- Holds a carriage wheel's bearing away from the beam that carries it.
- Datum: the beam's face. An M8 screw crosses it into a nut behind a 10 mm wide slot, and is tightened to 15 N m.
- The wheel's near bearing is 8 × 22 × 7 mm; its inner ring is 12.5 mm across. Only that ring may be touched.
- The wheel's near side stands 10.5 mm closer to the beam than the bearing does, and must clear the beam by at least 2 mm. The recess in the wheel is at least 34 mm wide.
- Wheel load: 75 N at rest, 350 N in an emergency stop.
- Indoors, dry. Yearly need: 72.

Two different faces set the shape. At the beam, a 22 mm foot bridges the 10 mm slot. At the bearing, a 12 mm nose stays within the 12.5 mm inner ring, so seal and outer ring turn freely. The foot is 8 mm long and the nose 5 mm. The total of 13 mm leaves the wheel 2.5 mm off the beam, and the foot sits well inside the wheel's recess.

The bore is 8.2 mm for the M8 screw. At 15 N m the screw pulls with about 9.4 kN. After the 0.5 mm chamfers the nose has only 29 mm² of end face, so it sees some 330 MPa. Common aluminium would yield. I turn it from 303 stainless bar, which must be cold drawn to stand this, and a torque test has to confirm it. The screw must not be tightened further.

The part in FreeCAD (millimetres):

```python
"""Wheel standoff."""

import FreeCAD as App
import Part
from FreeCAD import Vector

LEAD_IN = 0.5
THRUST_BREAK = 0.1  # only for shoulders listed in thrust; this part lists none, so its nose gets LEAD_IN
STANDOFF_L = 13
STANDOFF = [(22, 0, 8), (12, 8, STANDOFF_L)], [(8.2, 0, STANDOFF_L)]


def stepped(steps, side, thrust=()):
    """The (r, z) line of steps (d, from, to), with a chamfer on each proud corner. side: 1 outside, -1 inside. thrust: the z of shoulders that keep their face."""
    line = []
    for k, (d, z0, z1) in enumerate(steps):
        for z, other, way in ((z0, k - 1, 1), (z1, k + 1, -1)):
            rise = side * (d - steps[other][0]) / 2 if 0 <= other < len(steps) else 2
            c = min(THRUST_BREAK if z in thrust else LEAD_IN, rise / 2)
            line += [(d / 2 - side * c, z), (d / 2, z + way * c)][::way] if c > 0 else [(d / 2, z)]
    return line


def turned_lines(outside, inside, thrust=()):
    """Outer and inner lines of a turned piece, both rising in z."""
    outer, inner = stepped(outside, 1, thrust), stepped(inside, -1)
    if not inside:
        return outer, [(0, outer[0][1]), (0, outer[-1][1])]
    if inside[-1][2] < outside[-1][2]:
        return outer, inner[:-2] + [(inside[-1][0] / 2, inside[-1][2]), (0, inside[-1][2]), (0, outside[-1][2])]
    return outer, inner


def outline(points):
    """A polygon on the XZ plane."""
    corners = [Vector(r, 0, z) for r, z in points]
    return Part.Face(Part.makePolygon(corners + corners[:1]))


def turned(steps):
    outer, inner = turned_lines(*steps)
    return outline(outer + inner[::-1]).revolve(Vector(0, 0, 0), Vector(0, 0, 1), 360)


result = turned(STANDOFF)
Part.show(result)
```
